A drone lifts a robot by a hoop of steel tube, 10 mm outside and 5 inside, and each of the hoop's two feet needs an end that joins it to a crossbar, 200 ends a year. With the crossbar's upper face as datum, the bar is 17 mm thick and 15 wide, and has an upright bore of 8.4 mm under each foot, open below. The proof load of 800 N pulls straight up and is shared by both feet; as the hoop flexes, it also bends each foot with an estimated 14 N m. The joint has to be made once and stay tight through years of vibration, rain and frost.

Each end takes 400 N, and the 14 N m pry over the collar's edge, 7 mm out, which adds 2,000 N. On an M8 thread's 36.6 mm² that is 66 MPa, so the bore can set the thread's size. The end is welded to the tube, and that decides the steel: 304 welds well, where a free-cutting stainless tends to crack.

Turned from bar, it has three steps. At the top a spigot of 4.9 mm goes 12 mm into the tube and lines it up for welding. Below it a collar, 14 mm across and 5 high, gives the fillet weld a ledge of 2 mm round the tube, and sits on the crossbar within its 15 mm width.

The M8 stud is 28 mm long: 17 through the bar and 11 below, enough for a lock nut 9.2 mm high. The lock nut holds against vibration, and a bent hoop can be changed without touching the bar.

The part in build123d (millimetres):

```python
"""Hoop end. It stands upright on the z axis, with the crossbar's upper face at z = 441 (BAR_TOP)."""

import math
from build123d import *

LEAD = 0.4  # lead-in of seats and shaft ends
BAR_Z = 424
BAR_TOP = 441
LEG_X = 81
HOOP_D = 10
HOOP_WALL = 2.5
COLLAR = (14, 5)
HOOP = [(LEG_X, BAR_TOP + COLLAR[1]), (LEG_X, 501), (127, 551), (127, 658), (0, 722)]  # half of the centre line


def Outline(points, mode=Mode.ADD):
    """A closed outline in the open sketch. A third number rounds that corner; if negative, it chamfers it."""
    corners = []
    for k, p in enumerate(points):
        here, size = Vector(*p[:2]), p[2] if len(p) > 2 else 0
        back, on = ((Vector(*points[i % len(points)][:2]) - here).normalized() for i in (k - 1, k + 1))
        half = math.radians(back.get_angle(on)) / 2
        reach = size / math.tan(half) if size > 0 else -size
        crown = here + (back + on).normalized() * (size / math.sin(half) - size) if size > 0 else None
        corners.append((here + back * reach, crown, here + on * reach))
    edges = []
    for (a, crown, b), after in zip(corners, corners[1:] + corners[:1]):
        if crown:
            edges.append(Edge.make_three_point_arc(a, crown, b))
        edges += [Edge.make_line(p, q) for p, q in [(a, b)] * (not crown) + [(b, after[0])] if (p - q).length > 1e-6]
    face = Face(Wire(edges))
    add(face if face.normal_at().Z > 0 else -face, mode=mode)


def stepped(*steps, ends=LEAD):
    """The half section of a shaft from its start and each step's diameter and end; every outer corner is broken."""
    z, points = steps[0], []
    sizes = [0, *[d for d, _ in steps[1:]], 0]
    for k, (d, end) in enumerate(steps[1:]):
        points += [(d / 2, at, -min(ends, (d - other) / 2 - 0.1, 0.3 if other else 1) if other < d else 0) for at, other in ((z, sizes[k]), (end, sizes[k + 2]))]
        z = end
    return [(0, steps[0]), *points, (0, z)]


HOOP_STUD_END = BAR_Z - 11

with BuildPart() as end:
    with BuildSketch(Plane.XZ):
        Outline(stepped(HOOP_STUD_END, (8, BAR_TOP), (COLLAR[0], HOOP[0][1]), (HOOP_D - 2 * HOOP_WALL - 0.1, HOOP[0][1] + 12), ends=0.8))
    revolve(axis=Axis.Z)

result = end.part
```
